A 14 mm sleeved hose loom runs down behind each upper arm of a robot and has to be held at one point, yet come out for service without being unplugged. The arm there is a 52 mm aluminium cylinder with a 4 mm wall and one M3 thread at its back; measured from the cylinder's axis at the thread's height, the loom's centre lies 48 mm back and 16 mm towards the body, parallel to the arm. Left and right arms mirror each other, ten pieces are needed a year, and the loom tugs gently whenever the arm moves.

The loom must go in from the side, so the clip ends in an open ring. Its hole is 14.4 mm, and its mouth, facing backward, is 9.8 mm wide. The soft loom is squeezed through and stays in, and a turn of rubber tape jams it against sliding.

The ring has 2.5 mm of wall and is 6 mm high. A slanting arm joins it to a foot 8 mm high, hollowed to the cylinder's 26 mm radius. The curved foot keeps the clip from turning about its single screw. It is 4 mm thick at the screw, so an M3 x 8 button screw has 4 mm left for the cylinder's wall.

The clip is symmetric about its mid-height. Turned over, it fits the other arm, so one shape serves both. PA12 printed from powder is tough enough for the open ring and needs no mould.

CAD program (CadQuery, mm):

```python
"""Arm clip."""

import cadquery as cq

CLEAR = {2: 2.4, 2.5: 2.9, 3: 3.4, 4: 4.5, 5: 5.5, 6: 6.6, 8: 9, 10: 11}

NOTCH_PLAY, NOTCH_THROAT, NOTCH_WALL, HOLDER_T = 0.4, 0.7, 2.5, 6


def notch(body, place, d):
    """Cuts a keyhole that a loom along the z of a place is pushed into, from its y."""
    # a turn of rubber tape, not drawn, jams the loom in it
    plane = cq.Workplane("XY", origin=place)
    bore = plane.circle((d + NOTCH_PLAY) / 2).extrude(HOLDER_T, both=True)
    throat = plane.box(NOTCH_THROAT * d, d + NOTCH_WALL + 1, 2 * HOLDER_T, centered=(True, False, True))
    return body.cut(bore).cut(throat)


CUP_D = 52
CLIP_AT = (-16, 48)
CLIP_D = 14
CLIP_FOOT = 4

(x, y), r = CLIP_AT, CUP_D / 2
clip = (
    cq.Workplane("XY")
    .polyline([(6, r - 4), (6, r + CLIP_FOOT), (-4, r + CLIP_FOOT), (x + 5, y - 5), (x - 3, y - 5), (-13, r - 4)])
    .close()
    .extrude(4, both=True)
    .edges("|Z")
    .edges(">(1, 1, 0)")
    .fillet(1)
)
clip = clip.union(
    cq.Workplane("XY", origin=(x, y, 0))
    .circle((CLIP_D + 2 * NOTCH_WALL + NOTCH_PLAY) / 2)
    .extrude(HOLDER_T / 2, both=True)
)
clip = clip.cut(cq.Workplane("XY").circle(CUP_D / 2).extrude(4, both=True))
clip = notch(clip, (x, y, 0), CLIP_D)
clip = clip.cut(
    cq.Workplane("XZ", origin=(0, r + CLIP_FOOT, 0)).circle(CLEAR[3] / 2).extrude(CLIP_FOOT + 1)
)

result = clip
```
